The handle of a pool robot holds a foam float at each end, and each float's housing needs an outer closure, 80,000 a year. Distances are from the robot's middle plane, heights from the handle's pivot: the housing's open mouth lies at 181 mm, with a six-sided outline whose corners are at ±17 mm (height 187), ±68.5 mm (236) and ±30 mm (262) before they are rounded to radii of 8, 15 and 60 mm, and its inner face is 2.1 mm inside that outline. The foam follows the outline 4 mm inside, is cut flat at a height of 246.8 mm from 187 mm outward and ends at 213.5 mm, while a leg shell closes round the sloping lower flanks, its edge at 194 mm plus the height times tan 3° and its outer face 14 mm further out; the float floods, lifts about 3.5 N and lives in sun and chlorine.

With water on both sides and only 3.5 N of lift, this cap needs neither a seal nor screws. A 4 mm spigot, 0.2 mm clear of the housing's mouth, locates it. Two ribs on each lower flank end against the edge of the leg shell, which therefore traps the cap once it is fitted.

The outline continues the housing's, and the end face leans 3° with the leg, 0.3 mm short of the shell's outer face. A finger recess in the top runs out through the end face.

ASA keeps its colour and toughness in sunlight. The cap is injection moulded and parts at its seam. Its inside must draw straight out through the spigot, so the cavity is no wider than the spigot's bore. That leaves 1.4 mm of wall at the spigot and about 3.7 mm behind it, and the foam still has 0.3 mm of room.

The model, in CadQuery:

```python
"""Float cap."""

import math
import cadquery as cq

DRAFT = 0.7  # degrees
SKIN_COVE = 1.2
ROOT = 0.8
LEG_Y = 194
LEG_SPLAY = 3
BUOY = [(17, 187, 8), (68.5, 236, 15), (30, 262, 60)]
BUOY_SEAM = 181
DIMPLE = 3
CAP_DIMPLE = (219.2, 226)
SHELL_H = (9.5, 14)


def tan(degrees):
    return math.tan(math.radians(degrees))


def mirrored(half):
    """An outline from its right half, given from the bottom up."""
    return [*half, *((-c[0], *c[1:]) for c in reversed(half))]


def outline(workplane, corners, inset=0):
    """A closed wire round counterclockwise corners (u, v, radius), moved inward by inset."""
    spots = [complex(u, v) for u, v, _ in corners]
    for k, (spot, (_, _, radius)) in enumerate(zip(spots, corners)):
        a, b = spot - spots[k - 1], spots[(k + 1) % len(spots)] - spot
        a, b = a / abs(a), b / abs(b)
        half_turn = math.atan2((b / a).imag, (b / a).real) / 2
        normal = 1j * (a + b) / abs(a + b)
        spot += normal * inset / math.cos(half_turn)
        r = radius - inset if radius else 0
        reach = r * math.tan(half_turn)
        start, end = spot - a * reach, spot + b * reach
        middle = spot + normal * r * (1 / math.cos(half_turn) - 1)
        go = workplane.lineTo if k else workplane.moveTo
        workplane = go(start.real, start.imag)
        if radius:
            workplane = workplane.threePointArc((middle.real, middle.imag), (end.real, end.imag))
    return workplane.close().val()


def stepped(plane, corners, *levels):
    """The shape extruded through levels (origin, inset)."""
    wires = [outline(cq.Workplane(plane, origin=origin), corners, inset) for origin, inset in levels]
    return cq.Workplane(obj=cq.Solid.makeLoft(wires, True))


def past_seam(h=0):
    """All that lies more than h outside the seam of a leg."""
    y = LEG_Y + h
    return (
        cq.Workplane("YZ")
        .polyline([(y, 0), (260, 0), (260, 300), (y + 300 * tan(LEG_SPLAY), 300)])
        .close()
        .extrude(120, both=True)
    )


def scoop(tip, inset=0):
    """A finger recess in the top of a float; it widens and falls toward its open end."""
    plan = [(-11.5, tip, 11), (11.5, tip, 11), (13.5, tip + 50, 0), (-13.5, tip + 50, 0)]
    return (
        stepped("XY", plan, ((0, 0, 250.2 - inset), -inset * 0.5), ((0, 0, 266 - inset), -17 - inset * 0.5))
        .faces("<Z")
        .edges()
        .fillet(8 + inset)
        .rotate((0, tip, 250), (1, tip, 250), -1.5)
    )


def buoy(y0, y1, draft, inset0, inset1):
    """A float's outline from y0 to y1, moved inward by the insets and the draft over y1 - y0."""
    return stepped(
        "XZ", mirrored(BUOY), ((0, y0, 0), inset0), ((0, y1, 0), inset1 + abs(y1 - y0) * tan(draft))
    )


def is_sharp(edge, body):
    """Whether the faces of a body meet at an angle along the edge."""
    spot = edge.positionAt(0.5)
    faces = edge.ancestors(body, "Face").Faces()
    return faces[0].normalAt(spot).getAngle(faces[-1].normalAt(spot)) > 0.5


base = BUOY_SEAM + 0.2

# outer shape, narrowing from the seam
seam_inset = 0.2 * tan(0.55)
cap = buoy(base, 230, 0.55, seam_inset, seam_inset).cut(past_seam(SHELL_H[1] - 0.3))
cap = cap.faces(">Y").edges().fillet(1.5)

# finger recess and dimple
dimple = (
    cq.Workplane("XZ", origin=(0, CAP_DIMPLE[0], 0))
    .center(0, CAP_DIMPLE[1])
    .circle(DIMPLE / 2)
    .extrude(-1)
)
cap = cap.cut(scoop(205)).cut(dimple)

# spigot
cap = cap.union(buoy(base, BUOY_SEAM - 4, 1, 2.3, 2.3))
shoulder = cap.faces("|Y").filter(lambda f: abs(f.Center().y - base) < 0.01).val()
cap = cap.newObject(shoulder.innerWires()[0].Edges()).fillet(ROOT)

# room inside, with a skin left under the finger recess
room = buoy(BUOY_SEAM - 4, 230, 0.6, 3.7, 3.7).cut(past_seam(SHELL_H[1] - 3))
room = room.faces(">Y").edges().fillet(SKIN_COVE)
room = room.cut(scoop(205, 2.6))
body = room.val()
room = (
    room.edges(cq.selectors.BoxSelector((-24, 190, 245), (24, 230, 270)))
    .filter(lambda e: is_sharp(e, body))
    .fillet(ROOT)
)
cap = cap.cut(room)

# ribs on the flanks; the leg shell holds these
(x0, v0, _), (x1, v1, _) = BUOY[:2]
flank = cq.Plane(origin=(x0, base, v0), xDir=(x1 - x0, 0, v1 - v0), normal=(0, 1, 0))
rib_length = 23.4 + 0.2 - 0.2
rib_length = BUOY_SEAM + 23.6 - base
ribs = (
    cq.Workplane(flank)
    .pushPoints([(30, 1), (46, 1)])
    .rect(2.4, 5.2)
    .extrude(rib_length, taper=DRAFT)
)
cap = cap.union(ribs).union(ribs.mirror("YZ"))
roots = []
for s in (30 - 1.2, 30 + 1.2, 46 - 1.2, 46 + 1.2):
    x, y, z = flank.toWorldCoords((s, 0, rib_length / 2)).toTuple()
    for spot in ((x, y, z), (-x, y, z)):
        roots.append(cap.edges(cq.selectors.NearestToPointSelector(spot)).val())
cap = cap.newObject(roots).fillet(ROOT)

result = cap
```
